Two pouch cells at each end of a battery module's pack need a flame-retardant tray that insulates them, at up to 800 V, from the earthed end plate; the same piece serves both ends, 140,000 a year. From the middle of the plate's face, two cells 12.2 mm thick, 117 mm high and 260 mm long, with a 6 mm sealed edge in front, and half of a foam pad fill the space up to 29.9 mm, and each cell's two tabs, 28 mm wide, leave at the front 21 mm above and below the middle. The facing tray ends at 30.15 mm and must never be touched endwise, since the pad alone sets the pressure; 60 mm to front and rear it has notches 30.2 mm long and 2.5 mm deep in its upper rim and matching tongues, 1 mm thick, on its lower rim, and everything lies within a wrap that measures 272.5 × 122.5 mm outside. At the front, over the middle 96 mm of its height, the plate's face ends 9.3 mm behind the tray's front edge, which keeps it 14 mm from the bare tabs. In its middle the face has a recess, 12 mm across and 1 mm deep, for the stub of the tray's injection point.

I mould this as an open tray in PC-ABS V0, which insulates and resists flame. Its 1.2 mm web lies flat on the end plate, so the cells' pressure passes straight through it and the walls carry none. The plastic must be injected in the middle of the web's outer face, where the plate's recess takes the stub; anywhere else it would hold the web off the plate.

The tray is 272 × 122 mm. Its walls taper from 1.5 mm at the web to 1 mm at the rim, which gives draft on both sides and leaves a cell about 1 mm of play above, below and behind.

The rim ends 29.65 mm from the plate, 0.5 mm short of the facing tray. Two tongues on the upper rim reach 2.5 mm out, so they enter the facing notches by 2 mm and still don't touch bottom. The lower rim has the notches. Turned over, the same moulding therefore fits the other end.

Two openings in the front wall, 32 mm wide and 33 mm at the rim, run out to the open side. A cell can be laid in with its tabs already in place. The openings start 4.6 mm from the plate's face, so the tray alone doesn't insulate the tabs there: the plate's cut-back front must stay.

The part in FreeCAD (millimetres):

```python
"""End cassette. A tray for two cells, with the middle of its web on x = 0. The tongues on its upper wall enter the notches of the cassette that it faces."""

from math import radians, sqrt, tan
import FreeCAD as App
import Part
from FreeCAD import Vector

DRAFT = 0.5
ROOT_R = 0.5
SIDES = (-1, 1)
CELL_T = 12.2
TAB_W = 28
TAB_Z = 21
WEB_T = 1.2
PAD_FITTED = 8.6
BAY, CASSETTE_L, CASSETTE_H, CASSETTE_WALL = 4 * CELL_T + WEB_T + PAD_FITTED, 272, 122, 1.5  # a bay reaches from web to web
CASSETTE_GAP, CASSETTE_R = 0.5, 3  # the cassettes never butt, so that their tolerance and warmth don't reach the steel straps that hold the pack together


def outline(x, inset):
    """The cassette's rounded outline at x, moved inwards by inset."""
    r = CASSETTE_R - inset
    y, z = CASSETTE_L / 2 - CASSETTE_R, CASSETTE_H / 2 - CASSETTE_R  # centres of the corners
    k = r * sqrt(0.5)
    return Part.Wire([
        Part.LineSegment(Vector(x, -y, -z - r), Vector(x, y, -z - r)).toShape(),
        Part.Arc(Vector(x, y, -z - r), Vector(x, y + k, -z - k), Vector(x, y + r, -z)).toShape(),
        Part.LineSegment(Vector(x, y + r, -z), Vector(x, y + r, z)).toShape(),
        Part.Arc(Vector(x, y + r, z), Vector(x, y + k, z + k), Vector(x, y, z + r)).toShape(),
        Part.LineSegment(Vector(x, y, z + r), Vector(x, -y, z + r)).toShape(),
        Part.Arc(Vector(x, -y, z + r), Vector(x, -y - k, z + k), Vector(x, -y - r, z)).toShape(),
        Part.LineSegment(Vector(x, -y - r, z), Vector(x, -y - r, -z)).toShape(),
        Part.Arc(Vector(x, -y - r, -z), Vector(x, -y - k, -z - k), Vector(x, -y, -z - r)).toShape(),
    ])


def rectangle(x, y, z, width, thick):
    """A rectangle at x, centred on y and z."""
    w, t = width / 2, thick / 2
    corners = [(-w, -t), (w, -t), (w, t), (-w, t), (-w, -t)]
    return Part.makePolygon([Vector(x, y + dy, z + dz) for dy, dz in corners])


half, tongue = (BAY - CASSETTE_GAP) / 2, 2.5
lean = (half - WEB_T / 2) * tan(radians(DRAFT))
wall_t = CASSETTE_WALL - lean

web = Part.Face(outline(-WEB_T / 2, 0)).extrude(Vector(WEB_T, 0, 0))
body = Part.makeLoft([outline(WEB_T / 2, 0), outline(half, lean)], True, True)
pocket = Part.makeLoft([outline(half, wall_t), outline(WEB_T / 2, CASSETTE_WALL)], True, True)
cassette = web.fuse(body).removeSplitter().cut(pocket)

floor = [f for f in cassette.Faces if abs(f.CenterOfMass.x - WEB_T / 2) < 0.001][0]
cassette = cassette.makeFillet(ROOT_R, floor.Edges)

# gates for the tabs
for s in SIDES:
    points = [(4, -TAB_W / 2 - 2), (half, -TAB_W / 2 - 2.5), (half, TAB_W / 2 + 2.5), (4, TAB_W / 2 + 2), (4, -TAB_W / 2 - 2)]
    gate = Part.makePolygon([Vector(x, -CASSETTE_L / 2, s * TAB_Z + z) for x, z in points])
    cassette = cassette.cut(Part.Face(gate).extrude(Vector(0, 2 * CASSETTE_WALL, 0)))

shrink = 2 * tongue * tan(radians(2))
for s, thick, play in ((1, 1, 0), (-1, 3, 0.1)):
    z = s * (CASSETTE_H - CASSETTE_WALL) / 2
    width = 30 + 2 * play
    for y in (-60, 60):
        key = Part.makeLoft([
            rectangle(half, y, z, width, thick),
            rectangle(half + s * tongue, y, z, width - shrink, thick - shrink),
        ], True, True)
        cassette = cassette.fuse(key) if s > 0 else cassette.cut(key)

result = cassette.removeSplitter()
Part.show(result)
```
